We need the cover around a motor and its driver board, held between an end cap and a drive block. It must slide off over the cap end for repairs.

The datum is the cap's joint face. The drive block's joint face is 105 mm away. Both outlines are 66 × 62.5; the cap's also has a low ridge on top, 32 wide and 1.3 high, and the drive block's has a channel through its top, 31 wide and 4.2 deep. Each carries a spigot 62.4 × 57.9, 2 high. Screws pull cap and block together with 3,000 N, all of it through this part.

Inside, the motor is 56.4 square, 0.25 above the spigots' centre, and leads clipped to its left side reach 31 from the centre line.

A supply lead leaves through the underside in a rubber bush. The bush's neck is 6 wide and round-ended, reaching 15 from the cap; its outer flange, 1.5 larger all round and 0.8 thick, must lie flush. We need 1,000 a year.

A tube of constant section, 1,000 times a year, is a job for an extrusion. I saw 6063-T6 to 105 mm and mill only the ends and the lead's notch.

The leads beside the motor set the side walls. At 1.5 mm thick they leave 63 mm inside, which is 0.5 mm clear of the leads. Top and bottom are 2 mm, giving 58.5 mm of height. The spigots then have 0.3 mm of play all round. The outside follows the cap, ridge included.

The clamp load is no trouble: even at the chamfered far end, where the ridge and the wall over the drive block's channel bear on nothing, 3,000 N on the remaining 265 mm² or so is 11 MPa.

The notch is 6 mm wide, 15 long and open at the cap end, so the bush slides in with its lead attached. A recess 0.8 mm deep around it takes the bush's outer flange flush and leaves 1.2 mm of wall for its groove to grip. A 0.5 mm chamfer inside the far end leads the housing over the drive block's spigot.

CAD program (CadQuery, mm):

```python
"""Motor housing."""

import cadquery as cq

BODY_W, BODY_TOP, CORNER_R = 66, 63, 3
SOLE_Z = 0.5
RIDGE_Z, RIDGE_FOOT_W, RIDGE_TOP_W, RIDGE_FOOT_R, RIDGE_TOP_R = 64.3, 32, 27, 4, 3
EDGE = 0.5
HOUSING_L, HOUSING_WALL, HOUSING_SIDE, HOUSING_INNER_R = 105, 2, 1.5, 1.5
ROOM_W, ROOM_H, ROOM_Z = BODY_W - 2 * HOUSING_SIDE, BODY_TOP - SOLE_Z - 2 * HOUSING_WALL, (BODY_TOP + SOLE_Z) / 2
NOTCH_W = 6
NOTCH_L = 15
LIP = 1.5
LIP_T = 0.8


def both_sides(half):
    """A symmetric outline from the corners of its right half."""
    return half + [(-x, z) for x, z in reversed(half)]


RIDGED_SECTION = both_sides([
    (BODY_W / 2, SOLE_Z),
    (BODY_W / 2, BODY_TOP),
    (RIDGE_FOOT_W / 2, BODY_TOP),
    (RIDGE_TOP_W / 2, RIDGE_Z),
])


def notch(grow, depth):
    """The round-ended notch for the grommet, seen from above."""
    r = NOTCH_W / 2 + grow
    straight = NOTCH_L - NOTCH_W / 2
    return (
        cq.Workplane("XY", origin=(0, 0, SOLE_Z))
        .moveTo(-r, 0)
        .lineTo(r, 0)
        .lineTo(r, straight)
        .threePointArc((0, straight + r), (-r, straight))
        .close()
        .extrude(depth)
    )


body = cq.Workplane("XZ").polyline(RIDGED_SECTION).close().extrude(-HOUSING_L)
body = (
    body.edges("|Y")
    .edges(cq.selectors.BoxSelector(
        (-RIDGE_FOOT_W / 2 - 1, 0, BODY_TOP - 0.5),
        (RIDGE_FOOT_W / 2 + 1, HOUSING_L, BODY_TOP + 0.5),
    ))
    .fillet(RIDGE_FOOT_R)
)
body = body.edges("|Y and (<X or >X)").fillet(CORNER_R)
body = body.edges("|Y and >Z").edges(
    cq.selectors.BoxSelector(
        (-RIDGE_TOP_W / 2 - 0.1, 0, RIDGE_Z - 0.1),
        (RIDGE_TOP_W / 2 + 0.1, HOUSING_L, RIDGE_Z + 0.1),
    )
).fillet(RIDGE_TOP_R)

room = (
    cq.Workplane("XY", origin=(0, HOUSING_L / 2, ROOM_Z))
    .box(ROOM_W, HOUSING_L, ROOM_H)
    .edges("|Y")
    .fillet(HOUSING_INNER_R)
)

housing = body.cut(room)
housing = (
    housing.faces(">Y")
    .edges(cq.selectors.BoxSelector(
        (-ROOM_W / 2 - 0.5, HOUSING_L - 1, ROOM_Z - ROOM_H / 2 - 0.5),
        (ROOM_W / 2 + 0.5, HOUSING_L + 1, ROOM_Z + ROOM_H / 2 + 0.5),
        boundingbox=True,
    ))
    .chamfer(EDGE)
)
housing = housing.cut(notch(0, HOUSING_WALL)).cut(notch(LIP, LIP_T))

result = housing
```
